Central frame of a folding toy quadcopter; 100,000 a year, dry use. Datum: floor, amid the rotors; x left, y aft, z up, mm.

- Battery below: 31.5 wide, nose y -17, top z 21.3. Its latch hook, 9 wide, pulls at y 47.4.
- Two spring contacts, 4 wide, screwed at (±8, -21.8).
- Circuit board: underside z 29.8, screws (±12, -5) and (±12, 19). A video board, 3.5 high, lies beneath. Two camera ribbons, 6 wide, rise to it through the deck near (0, -36).
- Front arms: 4.0 pins at (±19, -22), seats z 31.2; swing from 27° forward of square to 86° back. Each root's cam, radius 5.9, needs a spring catch and end stops.
- Rear arms: 5.0 trunnions at (±22, 37), thrust faces z 13.3; swing from 13° back to 88° forward, between stops. Their cams, radius 5.9, and the belly cover's catches for them need room up to z 6.8.
- Belly cover: screws (±11, -29). Roof shell: screws (±21, -39.8). Through both: (±19, 45).
- Grille: back y -51.6, screws x ±7.5, z 33.3.
- 3 mm LEDs: (±17, -46.4, 38.2).
- Each arm lifts 0.5 N, 69 from its hinge. The roof shell holds the front hinges' upper ends, the belly cover the rear hinges' lower ends.

Nearly every neighbour meets this piece, so I make it one ABS injection moulding: one tool then sets all the positions. A 1.1 mm deck at z 21.5 divides it, with the battery bay beneath and the boards above. Two 10 x 14 mm windows in the deck let the battery's warmth out.

Four posts of 3.5 mm raise the circuit board 7.2 mm off the deck, which leaves room for the video board. Posts of 6.6 mm carry the front arms' pins, with 0.12 mm of play.

The front catches are fingers moulded on the deck, 1.1 mm thick and 10.2 tall. They taper from about 12 mm wide to a nose with a 0.8 mm tip, so the bending spreads along them. Upright walls stop the arms at both ends.

Roof plates at the tail hold the rear trunnions. The latch bar has a rib on its back. Lamp cradles and grille slots open upward, so the core forms them without slides.

The part in FreeCAD (millimetres):

```python
"""Chassis."""

import FreeCAD as App
import Part
from FreeCAD import Vector
from math import cos, degrees, radians, sin, tan

SIDES = (1, -1)
WALL, DRAFT, FINE_DRAFT = 1.1, 1.0, 0.6
SMALL_PILOT = 1.1
SMALL_CLEAR = 1.6
BODY_PILOT = 1.35
BODY_CLEAR = 2.0
BODY_WELL = 3.6
FRONT_PIVOT, FRONT_Z, FRONT_SWEEP, FRONT_FOLD = (19, -22), 27.9, -27, 113
REAR_PIVOT, REAR_Z, REAR_SWEEP, REAR_FOLD = (22, 37), 2.4, 13, 101
ARM_L = 68.5
ARM_OFFSET = 5
ARM_SEAM = 4.4
ROOT, ROOT_R, DOGLEG = (-ARM_L, ARM_OFFSET), 4.6, 27
NECK_LOW = 3.3
NECK_HIGH = 9.8
TRUNNION_D = 5.0
ROOT_PIN_D = 4.0
PIVOT_PLAY = 0.12
COLLAR_H = 0.95
HINGE_FLOAT = 0.15
BEARING_Z = NECK_HIGH + COLLAR_H + HINGE_FLOAT
CAM_R, NOSE_R, NOSE_TIP = 5.9, 5.25, 0.8
FINGER_W = 12
FINGER_TOP = 32.8
BODY_HALF = 19
WAIST_Z = 27.1
SKIRT_Z = 34.1
ARCH_Z = 38
SHOULDER_Z = REAR_Z + BEARING_Z + WALL
WAIST = (18.2, 18.2)
SHOULDER = [(10, WAIST[1] + 0.6), (WAIST[0], WAIST[1] + 0.6), (27.6, 31.2), (25.5, 43.8), (15.8, 51.2), (10, 51.2)]
ARCH_Y = (-37.4, -7.6)
NOSE_SCREW = (21, -39.8)
NOSE_SCREW_Z = 34.4
TAIL_SCREW = (19, 45)
TUB_WALL, DECK_Z, BAY_HALF, FRONT_Y, TAIL_Y = 1.1, 21.5, 15.95, -43.5, 48.2
BAY_WALL, BAY_TAIL_Y, PLATE_SEAM = 1.3, WAIST[1] - 1, SHOULDER_Z - 0.5
HULL_Z, HULL_HALF, BULKHEAD_Y = (25, 30.2), 24.5, -51.6
BELLY_Z = 3.4
BELLY_SEAM = [(-110, DECK_Z), (-32.6, DECK_Z), (-31.8, 15.2), (7.0, 15.2), (7.7, 5.7), (110, 5.7)]
BELLY_SCREW = (11, -29)
BELLY_SCREW_Z = 12.3
GRILLE_SCREW = (7.5, 33.3)  # x, z
HEADLAMP_AT = (17, -46.4, 38.2)
RIBBON_W = 6
PACK_Y = (-17, 55.5)
HOOK_W = 9
HOOK_Y = 47.4
HOOK_RAMP = 5.5
LATCH_BAR_Y = 50.4
CHARGE_BOARD_Y = -14.7
CONTACT_X = 8
CONTACT_W = 4
CONTACT_SCREW_Y = CHARGE_BOARD_Y - 7.1
BOARD_AT = (0, 7, 29.8)
BOARD_SCREWS = [(side * 12, y) for side in SIDES for y in (-5, 19)]


def both(half):
    """A symmetric outline from its half at x >= 0."""
    return [*half, *((-x, y) for x, y in reversed(half) if x)]


def handed(points, side):
    return [(side * x, y) for x, y in points]


def box(x0, x1, y0, y1):
    return [(x0, y0), (x1, y0), (x1, y1), (x0, y1)]


def polar(r, angle, about=(0, 0)):
    return about[0] + r * cos(radians(angle)), about[1] + r * sin(radians(angle))


def inset(points, by):
    """The outline with each side moved inward."""
    corners = [Vector(x, y, 0) for x, y in points]
    turn = 1 if sum(a.cross(b).z for a, b in zip(corners, corners[1:] + corners[:1])) > 0 else -1
    normals = [Vector(0, 0, turn).cross(b - a).normalize() for a, b in zip(corners, corners[1:] + corners[:1])]
    moved = [p + (m + n) * (by / (1 + m.dot(n))) for p, m, n in zip(corners, normals[-1:] + normals, normals)]
    return [(p.x, p.y) for p in moved]


def polygon(points, z):
    """The closed wire of an outline at height z."""
    corners = [Vector(x, y, z) for x, y in points]
    return Part.makePolygon(corners + corners[:1])


def rounded(width, length, radius, at, start, end):
    """An upright block with rounded corners."""
    block = Part.makeBox(width, length, end - start, Vector(at[0] - width / 2, at[1] - length / 2, start))
    return block.makeFillet(radius, [e for e in block.Edges if e.BoundBox.ZLength > 1])


def softened(points, radius, start, end, draft=DRAFT):
    """An anticlockwise outline with rounded corners, extruded from start up to end and narrowing on the way."""
    up, rise = Vector(0, 0, 1), Vector(0, 0, end - start)
    tip = radius - (end - start) * tan(radians(draft))
    centres = [Vector(x, y, start) for x, y in inset(points, radius)]
    following = centres[1:] + centres[:1]
    normals = [(b - a).cross(up).normalize() for a, b in zip(centres, following)]
    faces = []
    for a, b, m, n in zip(centres, following, normals[-1:] + normals, normals):  # each corner, then the side after it
        slant = Part.makeLine(a + m * radius, a + m * tip + rise)
        faces += slant.revolve(a, up, degrees(m.getAngle(n))).Faces
        side = [a + n * radius, b + n * radius, b + n * tip + rise, a + n * tip + rise]
        faces.append(Part.Face(Part.makePolygon(side + side[:1])))
    rims = [[e for f in faces for e in f.Edges if abs(e.BoundBox.ZMin - z) < 0.01 and abs(e.BoundBox.ZMax - z) < 0.01] for z in (start, end)]
    faces += [Part.Face(Part.Wire(rim)) for rim in rims]
    return Part.Solid(Part.Shell(faces))


def prism(outline, start, end, draft=DRAFT):
    """The outline at start, extruded to end and narrowing on the way."""
    if not draft:
        return Part.Face(polygon(outline, start)).extrude(Vector(0, 0, end - start))
    narrow = inset(outline, abs(end - start) * tan(radians(draft)))
    near = [Vector(x, y, start) for x, y in outline]
    far = [Vector(x, y, end) for x, y in narrow]
    faces = [Part.Face(polygon(outline, start)), Part.Face(polygon(narrow, end))]
    for a, b, c, d in zip(near, near[1:] + near[:1], far[1:] + far[:1], far):
        faces.append(Part.Face(Part.makePolygon([a, b, c, d, a])))
    return Part.Solid(Part.Shell(faces))


def across(points, start, end):
    """An outline in y and z, extruded along x."""
    corners = [Vector(start, y, z) for y, z in points]
    return Part.Face(Part.makePolygon(corners + corners[:1])).extrude(Vector(end - start, 0, 0))


def cone(at, d, start, end, draft=DRAFT):
    """A round of diameter d at start that narrows toward end."""
    base, way = Vector(at[0], at[1], start), Vector(0, 0, 1 if end > start else -1)
    length = abs(end - start)
    if not draft:
        return Part.makeCylinder(d / 2, length, base, way)
    return Part.makeCone(d / 2, d / 2 - length * tan(radians(draft)), length, base, way)


def seat(at, d, start, end, lead=0.3, draft=0):
    """A bore with a lead-in at its mouth."""
    mouth = cone(at, d + 2 * lead, start, start + (lead + 0.1) * (1 if end > start else -1), 45)
    return cone(at, d, start, end, draft).fuse(mouth)


def neck_point(along, across):
    """A point of the dog-leg, measured from the hinge axis."""
    return polar(across, 90 - DOGLEG, polar(along, -DOGLEG, ROOT))


def arm_place(front, fold=0):
    pivot, sweep = (FRONT_PIVOT, FRONT_SWEEP + fold) if front else (REAR_PIVOT, REAR_SWEEP - fold)
    hinge = App.Placement(Vector(pivot[0], pivot[1], 0), App.Rotation(Vector(0, 0, 1), sweep))
    return hinge * App.Placement(Vector(ARM_L, -ARM_OFFSET if front else ARM_OFFSET, 0), App.Rotation())


def stop_wall(front, folded, reach):
    """The outline, on the left side, of a wall that the arm's neck lies against at one end of its swing."""
    way, place = 1 if folded else -1, arm_place(front, (FRONT_FOLD if front else REAR_FOLD) * folded)
    corners = [neck_point(along, way * (ROOT_R + across)) for along, across in box(*reach, 0.02, 1.3)]
    moved = [place.multVec(Vector(x, y if front else -y, 0)) for x, y in corners]
    return [(p.x, p.y) for p in moved]


STOP_BUTTRESS = [(20.7, -33.9), (22.3, -35.0), (22.3, -37.8), (20.7, -37.8)]  # from the front arm's open stop to the screw well
TUB = [(17, FRONT_Y), (BODY_HALF, -38), (BODY_HALF, -14), (WAIST[0], WAIST[1] + 2)]
HULL_LOW = [(15, -48.5), (BODY_HALF, -43), (BODY_HALF, -12), (BODY_HALF - 1, -8.5)]
HULL_HIGH = [(HULL_HALF - 1.5, BULKHEAD_Y + 0.05), (HULL_HALF, BULKHEAD_Y + 2), (HULL_HALF, -15.5), (BODY_HALF - 1, -8.5)]


def chassis_skin(wall):
    """The tub and its flared bow, or the room in them above the deck."""
    tub = inset(both(TUB[:-1] + [(TUB[-1][0], TUB[-1][1] + wall * 3)]), wall)
    skin = prism(tub, WAIST_Z, DECK_Z + wall * WALL / TUB_WALL if wall else BELLY_Z, FINE_DRAFT)
    low = polygon(inset(both(HULL_LOW), wall), HULL_Z[0] + wall)
    high = polygon(inset(both(HULL_HIGH), wall), HULL_Z[1] + wall / 2)
    skin = skin.fuse(Part.makeLoft([low, high], True, True))
    skin = skin.fuse(prism(inset(both(HULL_HIGH), wall), HULL_Z[1] + wall / 2, SKIRT_Z + 10, -FINE_DRAFT))
    if wall:
        skin = skin.fuse(prism(tub, WAIST_Z, SKIRT_Z + 10, 0))
    return skin.removeSplitter()


def over_chassis():
    """All that lies above the chassis's stepped rim."""
    shelf = FRONT_Z + NECK_LOW - 0.3
    rim = [(-110, SKIRT_Z), (ARCH_Y[0] - 0.6, SKIRT_Z), (ARCH_Y[0] - 0.3, shelf), (-9, shelf), (-8, WAIST_Z), (WAIST[1] - 0.1, WAIST_Z),
           (WAIST[1] + 1.55, PLATE_SEAM), (110, PLATE_SEAM), (110, 80), (-110, 80)]
    return across(rim, -70, 70)


def under_seam():
    return across([*BELLY_SEAM, (110, -30), (-110, -30)], -70, 70)


FINGER_X = FRONT_PIVOT[0] - NOSE_R
LEAF_TOP = REAR_Z + ARM_SEAM


def detent_finger(side):
    """It stands on the deck, inboard of the front arm's root, and narrows to a bevelled nose at the height of the cam."""
    def section(width, z, inward=0):
        half = [(inward, width / 2 - inward), (0.7, width / 2 + 0.7 - 2 * inward), (WALL, width / 2 + 0.7 - 2 * inward)]
        return polygon([(side * (FINGER_X - x), FRONT_PIVOT[1] + way * y) for way in SIDES for x, y in half[::way]], z)

    return Part.makeLoft([
        section(FINGER_W - 1.4, DECK_Z + WALL, -0.08), section(NOSE_TIP, FRONT_Z + NECK_LOW - 0.2),
        section(NOSE_TIP, FINGER_TOP - 0.4), section(NOSE_TIP, FINGER_TOP, 0.2)], True, True)


def make_chassis():
    deck_top, shelf, plate_z, low = DECK_Z + WALL, FRONT_Z + NECK_LOW, SHOULDER_Z - WALL, BELLY_SEAM[-1][1]
    chassis = chassis_skin(0)
    chassis = chassis.cut(chassis_skin(TUB_WALL))
    chassis = chassis.cut(over_chassis())
    for z in (deck_top, low - 1):
        chassis = chassis.fuse(prism(box(-BAY_HALF - BAY_WALL, BAY_HALF + BAY_WALL, BAY_TAIL_Y, TAIL_Y), PLATE_SEAM, z, FINE_DRAFT))
    for side in SIDES:  # rear arm pockets: roof plate, front wall, stops and screw pillar
        plate = [(BAY_HALF, WAIST[1] + 1), (WAIST[0], WAIST[1] + 1), *inset(SHOULDER, 0.3)[2:4], (19.2, TAIL_Y), (BAY_HALF, TAIL_Y)]
        chassis = chassis.fuse(prism(handed(plate, side), plate_z, SHOULDER_Z, 0))
        folded, opened = stop_wall(False, True, (0.6, 8.2))[:2], stop_wall(False, False, (-1.5, 5.8))[:2]
        front_wall = [(16.8, 19.4), (WAIST[0] - 0.1, 19.4), *folded[::-1], (16.8, folded[0][1])]
        chassis = chassis.fuse(prism(handed(front_wall, side), plate_z, low - 1, FINE_DRAFT))
        hollow = handed([(17.3, 20.9), (20.5, 27.6), (17.3, 33.3)], side)[::side]
        chassis = chassis.cut(softened(hollow, 0.75, low - 1, plate_z, FINE_DRAFT))
        pillar = [(16.8, opened[0][1]), *opened, (19.4, TAIL_Y - 0.4), (16.8, TAIL_Y - 0.4)]
        chassis = chassis.fuse(prism(handed(pillar, side), plate_z, low - 1, FINE_DRAFT)).removeSplitter()
        tail, pivot = handed([TAIL_SCREW, REAR_PIVOT], side)
        chassis = chassis.cut(cone(tail, BODY_CLEAR + 0.1, low - 1, SHOULDER_Z + 0.1, 0.5))
        chassis = chassis.fuse(prism(handed(box(BAY_HALF, REAR_PIVOT[0], REAR_PIVOT[1] - 4.5, REAR_PIVOT[1] + 4.5), side), SHOULDER_Z, SHOULDER_Z + 1.2, 0))
        chassis = chassis.cut(seat(pivot, TRUNNION_D + PIVOT_PLAY, plate_z, SHOULDER_Z + 1.3, 0.1))
        chassis = chassis.cut(cone(pivot, 2 * CAM_R + 0.5, low - 1, LEAF_TOP + 0.25, 0))  # room for the detent's cam and nose
        chassis = chassis.cut(prism(handed(box(BAY_HALF - 1, REAR_PIVOT[0], REAR_PIVOT[1] - 4, REAR_PIVOT[1] + 4), side), low - 1, LEAF_TOP + 0.25, 0))
    chassis = chassis.removeSplitter()

    # Battery bay
    chassis = chassis.cut(prism(inset(both(TUB), 1.2), low - 2, DECK_Z, FINE_DRAFT))
    chassis = chassis.cut(prism(both([(BAY_HALF + 0.19, 0), (BAY_HALF + 0.19, TAIL_Y - 2), (BAY_HALF + 0.9, TAIL_Y + 1)]), low - 2, DECK_Z, FINE_DRAFT))
    chassis = chassis.cut(under_seam())
    stop = both([(3, PACK_Y[0] - 0.1), (3, PACK_Y[0] - 5), (1.8, PACK_Y[0] - 5), (1.8, PACK_Y[0] - 1.3)])
    chassis = chassis.fuse(prism(stop, DECK_Z, DECK_Z - 3, 0))  # stop with two gussets
    bar = [(HOOK_Y, DECK_Z), (LATCH_BAR_Y - 1.4, DECK_Z), (LATCH_BAR_Y, DECK_Z + WALL / 2), (LATCH_BAR_Y, deck_top),
           (HOOK_Y + 1.3, deck_top), (HOOK_Y + 1.3, deck_top + 1.5), (HOOK_Y, deck_top + 1.5)]  # with a lead-in, and a rib on its back
    chassis = chassis.fuse(across(bar, -HOOK_W, HOOK_W)).removeSplitter()
    chassis = chassis.cut(prism(box(-HOOK_W / 2 - 0.5, HOOK_W / 2 + 0.5, HOOK_Y - HOOK_RAMP - 0.8, HOOK_Y + 0.1), DECK_Z - 1, deck_top + 2, 0))
    chassis = chassis.cut(rounded(RIBBON_W + 6, 9, 1, (0, -35), DECK_Z - 1, deck_top + 1))
    for side in SIDES:  # windows that let the battery's warmth out
        chassis = chassis.cut(rounded(10, 14, 2, (side * 6.5, 29), DECK_Z - 1, deck_top + 1))
    for side in SIDES:
        for y in (-12, 2):
            chassis = chassis.fuse(prism(handed(box(BAY_HALF, WAIST[0] - 0.4, y - 0.6, y + 0.6), side), DECK_Z, BELLY_SEAM[2][1] + 0.5, FINE_DRAFT))
        contact, belly = handed([(CONTACT_X, CONTACT_SCREW_Y), BELLY_SCREW], side)
        slot = box(contact[0] - CONTACT_W / 2 - 0.2, contact[0] + CONTACT_W / 2 + 0.2, CHARGE_BOARD_Y - 4.1, CHARGE_BOARD_Y + 0.6)
        chassis = chassis.cut(prism(slot, DECK_Z - 1, deck_top + 1, 0))
        chassis = chassis.fuse(cone(contact, 3.3, DECK_Z, DECK_Z - 3.6))
        chassis = chassis.cut(cone(contact, SMALL_PILOT, deck_top, DECK_Z - 3.7, 0.5))
        chassis = chassis.fuse(cone(belly, 4.1, DECK_Z, BELLY_SCREW_Z + 1.2))
        chassis = chassis.cut(cone(belly, BODY_PILOT, BELLY_SCREW_Z + 1.2, DECK_Z - 0.5, 0.5))
    chassis = chassis.removeSplitter()

    # Above the deck: board posts, front arm sockets and stops, screw wells, lamp holders
    for at in BOARD_SCREWS:
        chassis = chassis.fuse(cone(at, 3.5, deck_top, BOARD_AT[2]))
        chassis = chassis.cut(cone(at, SMALL_PILOT, BOARD_AT[2], deck_top + 1, 0.5))
    fittings = []
    for side in SIDES:
        nose, pivot, lamp = handed([NOSE_SCREW, FRONT_PIVOT, HEADLAMP_AT[:2]], side)
        fittings.append(cone(pivot, ROOT_PIN_D + 2.6, DECK_Z, shelf, FINE_DRAFT))
        fittings.append(cone(nose, BODY_WELL + 2.3, DECK_Z, NOSE_SCREW_Z + 1.2, FINE_DRAFT))
        for wall in (stop_wall(True, False, (4.2, 13)), stop_wall(True, True, (4.2, 8.2))):
            fittings.append(prism(handed(wall, side), shelf + 1.1, ARCH_Z - 0.4, FINE_DRAFT))
            fittings.append(prism(handed(wall, side), shelf + 1.1, DECK_Z, -FINE_DRAFT))
        fittings.append(prism(handed(STOP_BUTTRESS, side), DECK_Z, NOSE_SCREW_Z + 1.2, FINE_DRAFT))
        fittings.append(prism(box(lamp[0] - 2.8, lamp[0] + 2.8, lamp[1] - 2.55, lamp[1] - 1.05), DECK_Z, HEADLAMP_AT[2], FINE_DRAFT))
        fittings.append(prism(handed(box(15.7, 17.1, 5, 9), side), DECK_Z, WAIST_Z + 1.5, FINE_DRAFT))  # tab that locates the shell
        fittings.append(prism(handed(box(16.5, 18.5, 5.1, 8.9), side), DECK_Z, WAIST_Z, FINE_DRAFT))
    fitted = fittings[0]
    for fitting in fittings[1:]:
        fitted = fitted.fuse(fitting)
    fitted = fitted.removeSplitter().common(chassis_skin(TUB_WALL / 2))
    chassis = chassis.fuse(fitted).removeSplitter()
    for side in SIDES:
        nose, pivot, lamp, grille = handed([NOSE_SCREW, FRONT_PIVOT, HEADLAMP_AT[::2], GRILLE_SCREW], side)
        chassis = chassis.cut(seat(pivot, ROOT_PIN_D + PIVOT_PLAY, shelf, shelf - 4, draft=FINE_DRAFT))
        chassis = chassis.fuse(detent_finger(side))
        chassis = chassis.cut(cone(nose, BODY_WELL + 0.2, DECK_Z, NOSE_SCREW_Z, FINE_DRAFT))
        chassis = chassis.cut(cone(nose, BODY_CLEAR, NOSE_SCREW_Z - 1, NOSE_SCREW_Z + 2, 0))
        chassis = chassis.cut(Part.makeCylinder(3.1 / 2, 3, Vector(lamp[0], HEADLAMP_AT[1], lamp[1]), Vector(0, -1, 0)))
        chassis = chassis.fuse(prism(box(grille[0] - 2.6, grille[0] + 2.6, BULKHEAD_Y, BULKHEAD_Y + 1.1), SKIRT_Z, SKIRT_Z + 1.2, 0))
        slot = rounded(SMALL_CLEAR, 6, 0.75, (grille[0], grille[1] + 3 - SMALL_CLEAR / 2), -BULKHEAD_Y - 2, -BULKHEAD_Y + 1)
        chassis = chassis.cut(slot.rotated(Vector(0, 0, 0), Vector(1, 0, 0), 90))
    return chassis.removeSplitter()


result = make_chassis()
Part.show(result)
```
